- Keeps dirt and water from the bearing nut behind a carrier's wheel.
- It closes a 76 mm hole in the wheel's 25 mm thick steel web. Datum: the web's outer face.
- The fixed spindle ends 28 mm behind that face and must not be touched as the wheel turns.
- Around the hole stand eight screw heads, 24 mm across, on a 146 mm circle.
- The web lies in a recess 20 mm deep; nothing may stand out of it, because the body's side is close by.
- No load but knocks and washing down. It comes off only when the bearings are serviced; the eight screws are then out and the wheel is off its hub, with the cap still in it.
- 160 a year.

With no load to carry, the cap can hold itself by a press fit, which saves screws and leaves nothing to work loose. Its spigot is 76.1 mm across for the 76 mm hole, and 12 mm long, so it ends 16 mm short of the spindle.

The spigot is hollow, with a wall of 5 mm. Even if it took up the whole 0.1 mm, the hoop stress would be 0.1 / 76 x 206,000 = 270 MPa, within S355's yield; a solid plug would be far harder to press in. The rim gives a puller no hold, so the cap is pressed out from behind, against the inside of its top, once the wheel is off.

The rim is 88 mm across. It seats on the web and stays 17 mm clear of the screw heads. It stands 14 mm high, below the recess's 20, with a 6 mm bevel and a 6 mm thick top against knocks. It is turned from bar in two chuckings and painted.

The model, in build123d:

```python
"""Hub cap."""

from build123d import *

TIGHT = 0.1
HUB_CAP = (12, 14, 8)
WHEEL_HOLE = 76


def section(*corners):
    """Half section of a turned piece from corners (diameter, z) or (diameter, z, chamfer)."""
    spots, points = [Vector(c[0] / 2, c[1]) for c in corners], []
    for k, corner in enumerate(corners):
        here, beside = spots[k], (spots[k - 1], spots[(k + 1) % len(spots)])
        points += [here + (other - here).normalized() * corner[2] for other in beside] if len(corner) > 2 else [here]
    return Plane.XZ * Face(Wire.make_polygon(points))


spigot, high, hollow = HUB_CAP
with BuildPart() as cap:
    revolve(section((WHEEL_HOLE - 10, -spigot), (WHEEL_HOLE + TIGHT, -spigot, 1), (WHEEL_HOLE + TIGHT, 0), (WHEEL_HOLE + 12, 0), (WHEEL_HOLE + 12, high, 6),
                    (0, high), (0, hollow), (WHEEL_HOLE - 10, hollow)), Axis.Z)

result = cap.part
```
